The reach drive of a wafer robot turns a shaft that only its seal's bearings may centre. Between drive and shaft sits a coupling with two flexible elements in series, 15.3 mm apart, and a rigid ring between them. This is the flexible element.

- Bolting: six M5 screws on an 83 mm circle, 60° apart. Each clamps the element between Ø10 washers, or between a washer and a Ø12 support with 0.3 mm chamfers. Alternate screws go to the piece below and to the piece above.
- Offset: drive and shaft axes may lie 0.4 mm apart, so each element is tilted by 0.4 / 15.3 = 0.026 rad. It flexes as the arm moves and must not take a set.
- Torque: 30 N m peak, both ways, with no play.
- A Ø18.5 shaft passes through the middle.
- Room: the rigid ring's flat Ø97 faces lie 1 mm from the elements, a washer's thickness, and so does the underside of the piece above the upper element. Under the lower element, one screw's head stands 1 mm above a stop dog.
- Surroundings: air, 15 to 50 °C.
- Two per robot, 300 a year.

A thin flat ring does both jobs: it is stiff in its own plane, where the torque runs, and soft out of it. I cut it by laser from 0.3 mm spring strip of 301 stainless. Electropolishing then smooths the cut edges, where fatigue cracks would start.

The ring is Ø97 outside and Ø66 inside. That leaves a band 15.5 mm wide, with room for the washers and free spans of at least 41.5 − 5 − 5.7 = 30.8 mm between them.

Torque puts 30 / (3 x 0.0415) = 241 N on each driving screw. Even if only the pulled spans work, the 10 mm of metal left beside a Ø5.5 hole sees on average 241 / cos 30° / (10 x 0.3) = 93 MPa.

Tilt moves a screw by up to 41.5 x 0.026 = 1.08 mm against its neighbours. That bends a span to 3 x 193,000 x 0.3 x 1.08 / 30.8² = 198 MPa. Together this is more than soft 304 bears at yield, about 215 MPa, so it has to be spring strip.

This tilt needs more room than the 1 mm that the neighbours leave. At full offset the rim tips by 48.5 x 0.026 = 1.27 mm, and the flat faces are only 1 mm away, so they touch the element from about 0.3 mm of offset. The screw head above the stop dog dips by 45.8 x 0.026 = 1.2 mm and strikes it. No outline of the element would keep that head off the dog, so I ask for the room next door. The designers of the rigid ring and of the piece above are asked to mill those faces back by 1 mm everywhere but under the washers, and the dog's designer to sink a Ø12 pocket, 1 mm deep, under that head. That leaves 2 − 1.27 = 0.73 mm at the rim and 2 − 1.2 = 0.8 mm under the head. Without these cuts the coupling is free only up to about 0.3 mm of offset. The element itself is the same either way.

The model, in FreeCAD:

```python
"""Coupling disc. Bolted in turn to the pieces above and below it: stiff in torsion, but it yields in height and tilt."""

import math
import FreeCAD as App
import Part
from FreeCAD import Vector

CLEAR = {3: 3.4, 4: 4.5, 5: 5.5, 6: 6.6, 8: 9}
COUPLING_D = 97
COUPLING_BOLT_R = 41.5
DISC_BORE = 66
DISC_T = 0.3
REACH_DOG_ANGLE = 20
COUPLING_ANGLE = REACH_DOG_ANGLE + 60  # the holes as they stand in the robot, with its stop dog midway between two of the Ø12 supports


def polar(r, angle):
    return r * math.cos(math.radians(angle)), r * math.sin(math.radians(angle))


def circle_of(r, count, start=0):
    return [polar(r, start + 360 * k / count) for k in range(count)]


DISC_HOLES = circle_of(COUPLING_BOLT_R, 6, COUPLING_ANGLE)

disc = Part.makeCylinder(COUPLING_D / 2, DISC_T)
bore = Part.makeCylinder(DISC_BORE / 2, DISC_T)
holes = [Part.makeCylinder(CLEAR[5] / 2, DISC_T, Vector(x, y, 0)) for x, y in DISC_HOLES]

result = disc.cut([bore] + holes)
Part.show(result)
```
